- A guide ring for fitting a long drive shaft inside a steel tube of 45 mm bore.
- The tube is slid over the shaft by about a metre, and both are then pushed into a machine together. The shaft's free end must stay within 0.6 mm of the tube's centre, so that a spline there finds its partner.
- The ring sits on the shaft's end: a seat 39 mm across and 26 mm long, behind a shoulder of 40 mm.
- In service shaft and tube both turn, at up to about 2,450 rpm and at different speeds. The ring must then touch nothing.
- It must not score the tube, and must not come off, since it can't be reached afterwards.
- 400 a year.

This ring works only while the shaft or its partner slides in, and otherwise just has to stay put. An outside diameter of 44 mm leaves 0.5 mm all round in the 45 mm tube. That keeps the shaft central enough for its spline and runs clear afterwards.

I turn it from phosphor bronze, which slides on steel without scoring it. The bore is 38.94 mm, 0.06 mm under the seat, so the ring is pressed on against the shoulder and needs no screw or clip. The wall is 2.5 mm.

A width of 16 mm keeps the ring square on the shaft and leaves 10 mm of the seat free at the end. The outer edges are chamfered by 0.5 mm, so that it doesn't catch in the tube, and the bore's by 0.2 mm, so that it starts easily on the shaft. In the bore, 0.5 mm would open the ends to 39.94 mm and leave only 0.03 mm of the ring's face to meet the 40 mm shoulder, and none once the ring is stretched on its seat: that is no sure stop. With 0.2 mm the face is 0.33 mm, and still 0.3 mm when stretched. I ask the shaft's designer for a radius of 0.2 mm at most in the corner of the shoulder, or the ring would ride up on it and stop short.

The part in build123d (millimetres):

```python
"""Middle steady: the guide ring. Its axis is z; the end at z = 938 meets the shaft's shoulder, and the other is at z = 954."""

import math
from typing import NamedTuple
from build123d import *

PX = (1, 0, 0)
PY = (0, 1, 0)
PZ = (0, 0, 1)
PITCH = {3: 0.5, 4: 0.7, 5: 0.8, 6: 1, 8: 1.25, 10: 1.5, 12: 1.75, 16: 2, 20: 2.5, 24: 3}  # ISO 261 coarse
CLEARANCE = {3: 3.4, 4: 4.5, 5: 5.5, 6: 6.6, 8: 9, 10: 11, 12: 13.5, 16: 17.5, 20: 24}  # ISO 273
HEAD = {3: 5.5, 4: 7, 5: 8.5, 6: 10, 8: 13, 10: 16, 12: 18, 16: 24, 20: 30}  # ISO 4762
PRESS = 0.02
LEAD_IN = 0.5


class Holes(NamedTuple):
    """Like holes in one face. way points out of the face; kind: drilled, tapped, reamed or flat (counterbore, spot face)."""
    way: tuple
    points: list
    d: float
    depth: float
    kind: str = "tapped"
    through: bool = False
    above: float = 0  # a counterbore also clears what stands so far over the face

    def lifted(self, height):
        return [Vector(p) + Vector(self.way) * height for p in self.points]

    def clearance(self, grip):
        """The holes for the same screws in the piece that they clamp."""
        return Holes(self.way, self.lifted(grip), CLEARANCE[self.d], grip, "drilled", True)

    def counterbore(self, grip, depth, above=0):
        return Holes(self.way, self.lifted(grip + depth), HEAD[self.d] + 2, depth, "flat", above=above)

    def from_behind(self):
        return self._replace(way=tuple(-v for v in self.way), points=self.lifted(-self.depth))


class Flat(NamedTuple):
    """A milled face at level, with the corners of the area that the cutter sweeps."""
    way: tuple
    level: float
    corners: list
    height: float


class Round(NamedTuple):
    """A turned piece along z: from start, each step as (diameter, where it ends). Long lead-ins stand at their z, as (across, along)."""
    start: float
    outside: list
    inside: list = []
    cones: dict = {}
    funnels: dict = {}


class Track(NamedTuple):
    """A ring groove in a face, round z, with a lead-in on its inner wall: level is its floor."""
    way: tuple
    level: float
    bore: float
    d: float
    height: float


class Relief(NamedTuple):
    """The groove at a thread's shoulder, two pitches wide; side is the way the thread runs from there."""
    d: float
    shoulder: float
    side: int


class Groove(NamedTuple):
    """A groove for a circlip, an O-ring or a cutter's run-out, in a shaft or bore of diameter d."""
    d: float
    floor: float
    start: float
    end: float


class Teeth(NamedTuple):
    module: float
    count: int
    start: float
    end: float


def facing(way, at=(0, 0, 0)):
    """The plane through at that looks along way; its x is the next axis (X: Y, Y: Z, Z: X)."""
    way = Vector(way).normalized()
    side = Vector((PY, PZ, PX)[max(range(3), key=lambda k: round(abs(tuple(way)[k]), 6))])
    return Plane(at, x_dir=side - way * side.dot(way), z_dir=way)


def rectangle(u0, u1, v0, v1):
    return [(u0, v0), (u1, v0), (u1, v1), (u0, v1)]


def winding(points):
    """1 if the points run counter-clockwise, else -1."""
    return 1 if sum(a.cross(b).Z for a, b in zip(points, points[1:] + points[:1])) > 0 else -1


TRACK_LEAD = 1
SPLINES = {4: Teeth(1, 52, 938, 970), 5: Teeth(1, 32, 934, 959), 6: Teeth(0.8, 19, 888, 906)}
STEADY_WIDTH, STEADY_SEATS = 16, {5: 39, 6: 24}
STEADY_LEAD = (0.2, 0.2)  # on the bore's edges, across and along: the shaft's shoulder is only 0.5 high, and needs a face to stop
STEADIES = {n: Round(start, [(seat + 5, start + STEADY_WIDTH)], [(seat - 3 * PRESS, start + STEADY_WIDTH)], funnels=dict.fromkeys((start, start + STEADY_WIDTH), STEADY_LEAD)) for n, seat in STEADY_SEATS.items() for start in [SPLINES[n].start + 4]}


def place(way, level, u, v):
    """The point at level on the axis of way; u and v are the other two of x, y, z in turn."""
    return Vector((level, u, v) if way[0] else (u, level, v) if way[1] else (u, v, level))


def outline(way, level, corners, radius=0):
    """A corner's third number is a radius of its own."""
    plane = facing(way, place(way, level, 0, 0))
    points = [plane.to_local_coords(place(way, level, *c[:2])) for c in corners]
    with BuildSketch(plane) as sketch:
        Polygon(*points[::winding(points)], align=None)
        if radius:
            fillet(sketch.vertices(), radius)
        for at, corner in zip(points, corners):
            if corner[2:]:
                fillet(sketch.vertices().sort_by_distance(at)[0], corner[2])
    return sketch.sketch


def slab(way, level, corners, height, radius=0, draft=0, edge=0):
    """An outline raised along way, with its far edge rounded."""
    with BuildPart() as part:
        extrude(outline(way, level, corners, radius), height, taper=draft)
        if edge:
            fillet(part.faces().sort_by(Axis((0, 0, 0), way))[-1].edges(), edge)
    return part.part


def spun(profile, way=PZ, at=(0, 0, 0), radius=0):
    """A profile of (radius, height) revolved about way."""
    with BuildPart() as part:
        with BuildSketch(Plane.XZ) as sketch:
            Polygon(*profile, align=None)
            if radius:
                fillet([v for v in sketch.vertices() if v.X > 0], radius)
        revolve(axis=Axis.Z)
    return facing(way, at) * part.part


def ring(bore, outside, start, end):
    return spun(rectangle(bore / 2, outside / 2, start, end))


def cut(*solids):
    if solids:
        add(list(solids), mode=Mode.SUBTRACT)


def hole_profile(holes):
    r, depth = holes.d / 2, holes.depth
    if holes.through or holes.kind == "flat":
        return rectangle(0, r, -depth, holes.above)
    core, past, point = {"tapped": (r - PITCH.get(holes.d, 0) / 2, 2 * PITCH.get(holes.d, 0), 20), "reamed": (r - 0.1, 1, 31), "drilled": (r, 0, 31)}[holes.kind]
    return [(0, holes.above), (r, holes.above), (r, -depth), (core, -depth), (core, -depth - past), (0, -depth - past - core * math.tan(math.radians(point)))]


def swept(f):
    """What the tool takes away at a feature."""
    if isinstance(f, Holes):
        hole = spun(hole_profile(f))
        return [facing(f.way, p) * hole for p in f.points]
    if isinstance(f, Flat):
        return [slab(f.way, f.level, f.corners, f.height, 10)]
    if isinstance(f, Groove):
        return [ring(f.floor, f.d + 1, f.start, f.end) if f.floor < f.d else ring(0, f.floor, f.start, f.end)]
    if isinstance(f, Relief):
        return [ring(f.d - 1.6 * PITCH[f.d], f.d + 1, *sorted((f.shoulder, f.shoulder + 2 * f.side * PITCH[f.d])))]
    r, h = f.d / 2, f.height
    if isinstance(f, Track):
        return [spun([(f.bore / 2, 0), (r, 0), (r, h), (f.bore / 2 - TRACK_LEAD, h), (f.bore / 2, h - TRACK_LEAD)], f.way, (0, 0, f.level))]
    mouth = [(r, h - LEAD_IN), (r + LEAD_IN, h)] if f.fit else [(r, h)]
    return [spun([(0, 0), (r, 0), *mouth, (0, h)], f.way, f.at)]


def machine(*features):
    cut(*[solid for f in features for solid in swept(f)])


def stepped(start, steps, inside=False, leads={}):
    """The line of a turned outside or bore, with a chamfer on every edge that stands out."""
    beyond, way = (1000, -1) if inside else (0, 1)
    radii, line, z = [beyond, *[d / 2 for d, _ in steps], beyond], [], start
    for before, r, after, (_, end) in zip(radii, radii[1:], radii[2:], steps):
        (a, b), (c, e) = (leads.get(edge, (LEAD_IN, LEAD_IN)) for edge in (z, end))
        line += [(r - way * a, z), (r, z + b)] if r and way * (r - before) > 2 * LEAD_IN else [(r, z)]
        line += [(r, end - e), (r - way * c, end)] if r and way * (r - after) > 2 * LEAD_IN else [(r, end)]
        z = end
    return line


def turned(piece):
    inside = piece.inside or [(0, piece.outside[-1][1])]
    return spun(stepped(piece.start, piece.outside, False, piece.cones) + stepped(piece.start, inside, True, piece.funnels)[::-1])


def make_turned(piece, *holes):
    """A turned body with its holes, if it has any."""
    with BuildPart() as part:
        add(turned(piece))
        machine(*holes)
    return part.part


result = make_turned(STEADIES[5])
```
